Please design the floor base of a swivel stool. Heights are from the floor, radii from the column's axis.

- Column: its lower end is a self-holding cone, 1:20 on the diameter, 50 mm at the large end, which sits at 143 mm. The column ends at 90 mm. We want at least 45 mm engaged.
- Foot ring: lies on a flat face at 143 mm, out to 60 mm radius over each leg. Four M8x25 screws come up from below at 53 mm radius, 90 degrees apart in line with the legs, and need 16 mm of thread in the ring.
- Four glides at 299 mm radius: pads 4 mm thick and 24 mm square, with plugs 13.8 mm square and 20 mm long, and barbs up to 14.4 mm.

Worst loads: 900 N up at one foot, and 150 N m of bending from the column. It must fit a 700 mm circle. Indoor use, visible from all sides, 50,000 a year.

Four long legs and a precise hub, 50,000 times a year, suit one high-pressure die casting in A380 aluminium, powder-coated with the cone masked. The die opens vertically, so the legs are channels open underneath, with 4 mm walls and 1.5 degrees of draft.

The legs slope down from the hub and turn down at the feet. The worst leg section is near 185 mm radius: 900 N × 114 mm / 1,800 mm³ = 57 MPa, against a yield of about 160.

The cone sits in a sleeve with a 5 mm wall and is engaged over 52 mm. An open hub would let the sleeve twist under 150 N m, so two 3.5 mm ribs per leg tie it to the side walls over the full depth. Three cross ribs hold each leg's walls together.

The screws grip 8 mm of metal, which leaves 17 mm for the ring's thread. Sockets 14 mm wide take the glide plugs, so the barbs are squeezed.

CAD program (FreeCAD, mm):

```python
"""Base."""

import FreeCAD as App
import Part
from FreeCAD import Vector
from math import cos, degrees, radians, sin, tan

DRAFT = 1.5
CAST_FILLET = 1
CONE, WEDGE = 1 / 20, 0.02  # the column's self-holding taper on the diameter, and how tight a sitter drives it
M8_CLEAR, M8_BOSS = 9, 16  # diameters
LEGS, FOOT_R, FOOT_L, FOOT_W, GLIDE_T = 4, 299, 22, 22, 4
ROOT_W, WEB_R, LEG_EDGE = 36, 48, 8  # a leg's width at the axis, the web between two legs, the top edges
BASE_TOP, BASE_UNDER, BASE_FLAT_R, LEG_BLEND, BLEND = 143, 91, 70, 40, 60
KNEE_TOP, KNEE_R, KNEE_UNDER, KNEE_UNDER_R = 51, 34, 40, 13
LEG_WALL, RIB, LEG_RIBS, SLEEVE_D = 4, 3, (72, 150, 225), 60
TIE, TIE_ANGLE, TIE_L = 3.5, 20, 35  # two full-depth ribs a leg tie the sleeve to its side walls
RING_SCREW_R = 53
RING_GRIP = 8
PLUG_W = 14
PLUG_L = 20
HEEL_R, TIP_R = FOOT_R - FOOT_L / 2, FOOT_R + FOOT_L / 2
TUBE_D = 50
ORIGIN, UP = Vector(0, 0, 0), Vector(0, 0, 1)


def ring_of(radius):
    return [(radius * cos(radians(90 * k)), radius * sin(radians(90 * k))) for k in range(4)]


RING_SCREWS = ring_of(RING_SCREW_R)


def lean(height, angle=DRAFT):
    return height * tan(radians(angle))


def fillets(corners):
    """The start, centre and end of the fillet at each corner (point, fillet radius) of a polygon."""
    found = []
    for k, (point, radius) in enumerate(corners):
        back = (corners[k - 1][0] - point).normalize()
        ahead = (corners[(k + 1) % len(corners)][0] - point).normalize()
        half = back.getAngle(ahead) / 2
        found.append((
            point + back * (radius / tan(half)),
            point + (back + ahead).normalize() * (radius / sin(half)),
            point + ahead * (radius / tan(half)),
        ))
    return found


def section(corners):
    """A face from corners (point, fillet radius)."""
    arcs = fillets(corners)
    edges = []
    for k, (start, centre, end) in enumerate(arcs):
        if corners[k][1]:
            middle = centre + (start + end - centre * 2).normalize() * corners[k][1]
            edges.append(Part.Arc(start, middle, end).toShape())
        edges.append(Part.LineSegment(end, arcs[(k + 1) % len(arcs)][0]).toShape())
    return Part.Face(Part.Wire(edges))


def turned(*corners, seam=45):
    """A section (r, z) or (r, z, fillet radius) turned about the column, its seam between two legs."""
    face = section([(Vector(r, 0, z), sum(radius)) for r, z, *radius in corners])
    return face.revolve(ORIGIN, UP, 360).rotated(ORIGIN, UP, seam)


def drafted(plan, z, height, angle):
    """A plan of corners (x, y) or (x, y, fillet radius), drawn up from z, narrowing by the angle."""
    inset = lean(height, angle)
    low = [(Vector(x, y, z), sum(radius)) for x, y, *radius in plan]
    moved = [centre for _, centre, _ in fillets([(point, inset) for point, _ in low])]
    high = [
        (point + Vector(0, 0, height), radius - inset if radius else 0)
        for point, (_, radius) in zip(moved, low)
    ]
    faces = [section(low), section(high)]
    bottom, top = fillets(low), fillets(high)
    for k, (start, centre, end) in enumerate(bottom):
        last, top_last, top_start = bottom[k - 1][2], top[k - 1][2], top[k][0]
        faces.append(Part.Face(Part.makePolygon([last, start, top_start, top_last, last])))
        if low[k][1]:
            turn = degrees((start - centre).getAngle(end - centre))
            faces.append(Part.LineSegment(start, top_start).toShape().revolve(centre, UP, turn))
    return Part.makeSolid(Part.makeShell(faces))


def each_leg(body):
    """A body repeated for every leg."""
    return Part.makeCompound([body.rotated(ORIGIN, UP, 360 / LEGS * k) for k in range(LEGS)])


def crossings(body, *parts):
    """The edges of a body where its parts cross, without the edges the parts had themselves."""
    own = Part.makeCompound([e for part in parts for e in part.Edges])
    return [
        e for e in body.Edges
        if Part.Vertex(e.valueAt((e.FirstParameter + e.LastParameter) / 2)).distToShape(own)[0] > 1e-3
    ]


def leg_gaps(inset):
    """The room between the legs, drawn up with draft."""
    reach, root = TIP_R + 10, ROOT_W / 2 - inset
    slope = (ROOT_W - FOOT_W) / 2 / FOOT_R
    tip, web = root - slope * reach, root / (1 + slope)
    plan = [(web, web, WEB_R + inset), (reach, tip), (reach, reach), (tip, reach)]
    return each_leg(drafted(plan, 0, BASE_TOP + 5, -DRAFT))


def leg_sweep(inset):
    """The legs' side view, turned about the column."""
    top, tip = BASE_TOP - inset, TIP_R - inset
    return turned(
        (0, 0),
        (tip, 0),
        (tip - lean(KNEE_TOP), KNEE_TOP - inset * 0.7, KNEE_R - inset),
        (BASE_FLAT_R, top, LEG_BLEND),
        (0, top),
    )


def leg_body(inset):
    """The solid legs down to the floor, or with an inset the room inside them."""
    sweep, gaps = leg_sweep(inset), leg_gaps(inset)
    legs = sweep.cut(gaps)
    edges = [e for e in crossings(legs, sweep, gaps) if e.CenterOfMass.z > 1]
    return legs.makeFillet(LEG_EDGE - inset, edges)


def under_base():
    """The room under the legs."""
    return turned(
        (0, -20),
        (TIP_R + 200, -20),
        (TIP_R + 200, GLIDE_T),
        (HEEL_R + 1, GLIDE_T),
        (HEEL_R, KNEE_UNDER, KNEE_UNDER_R),
        (BASE_FLAT_R, BASE_UNDER, BLEND),
        (0, BASE_UNDER),
    )


def plug(width, length):
    half, radius = width / 2, width / 2 - 3
    plan = [(-half, -half, radius), (half, -half, radius), (half, half, radius), (-half, half, radius)]
    return drafted(plan, GLIDE_T, length, DRAFT)


def leg_rib(r):
    z = BASE_UNDER + (KNEE_UNDER - BASE_UNDER) * (r - BASE_FLAT_R) / (HEEL_R - BASE_FLAT_R) - 5
    root = RIB / 2 + lean(BASE_TOP - z)
    return turned((r - RIB / 2, z), (r + RIB / 2, z), (r + root, BASE_TOP), (r - root, BASE_TOP))


def ring_cones(bottom_r, top_r):
    """Cones at the ring's screws, through its grip."""
    return Part.makeCompound([
        Part.makeCone(bottom_r, top_r, RING_GRIP, Vector(x, y, BASE_TOP - RING_GRIP))
        for x, y in RING_SCREWS
    ])


def base_hollows():
    """The legs are open underneath, between the hub's sleeve, its ties, the cross ribs and the heels."""
    room = leg_body(LEG_WALL)
    ring = turned(
        (SLEEVE_D / 2 - lean(BASE_TOP), 0),
        (SLEEVE_D / 2, BASE_TOP),
        (HEEL_R - lean(BASE_TOP), BASE_TOP),
        (HEEL_R, 0),
        seam=TIE_ANGLE,  # inside a tie
    )
    pockets = room.common(ring)
    edges = [e for e in crossings(pockets, room, ring) if e.CenterOfMass.z > 1]
    pockets = pockets.makeFillet(CAST_FILLET, edges)

    start, end = TUBE_D / 2, TUBE_D / 2 + TIE_L
    tie = drafted(
        [(start, -TIE / 2), (end, -TIE / 2), (end, TIE / 2), (start, TIE / 2)],
        BASE_UNDER - 1, BASE_TOP, -1,
    )
    ribs = [leg_rib(r) for r in LEG_RIBS]
    ribs += [each_leg(tie.rotated(ORIGIN, UP, side * TIE_ANGLE)) for side in (-1, 1)]
    ribbed = pockets
    for rib in ribs:
        ribbed = ribbed.cut(rib)
    edges = [e for e in crossings(ribbed, pockets, *ribs) if e.BoundBox.ZLength > 1]
    pockets = ribbed.makeFillet(CAST_FILLET, edges)

    pockets = pockets.cut(ring_cones(M8_BOSS / 2, M8_BOSS / 2 + lean(RING_GRIP, 5)))
    pockets = pockets.fuse(ring_cones(M8_CLEAR / 2 + lean(RING_GRIP, 3), M8_CLEAR / 2))

    # for the glides
    glide_plug = plug(PLUG_W, KNEE_TOP + 10).translated(Vector(FOOT_R, 0, 0))
    roof = leg_sweep(LEG_WALL - 0.5)
    socket = glide_plug.common(roof)
    edges = [e for e in crossings(socket, glide_plug, roof) if e.CenterOfMass.z > PLUG_L]
    socket = socket.makeFillet(CAST_FILLET, edges)
    return [under_base(), pockets, each_leg(socket)]


def base_bore():
    """Takes the standard 50 mm column cone, 1:20."""
    r = (TUBE_D - WEDGE) / 2
    return turned(
        (0, BASE_UNDER),
        (r - CONE * (BASE_TOP - BASE_UNDER) / 2, BASE_UNDER),
        (r, BASE_TOP),
        (0, BASE_TOP),
    )


base = leg_body(0)
for hollow in (*base_hollows(), base_bore()):
    base = base.cut(hollow)

result = base
Part.show(result)
```
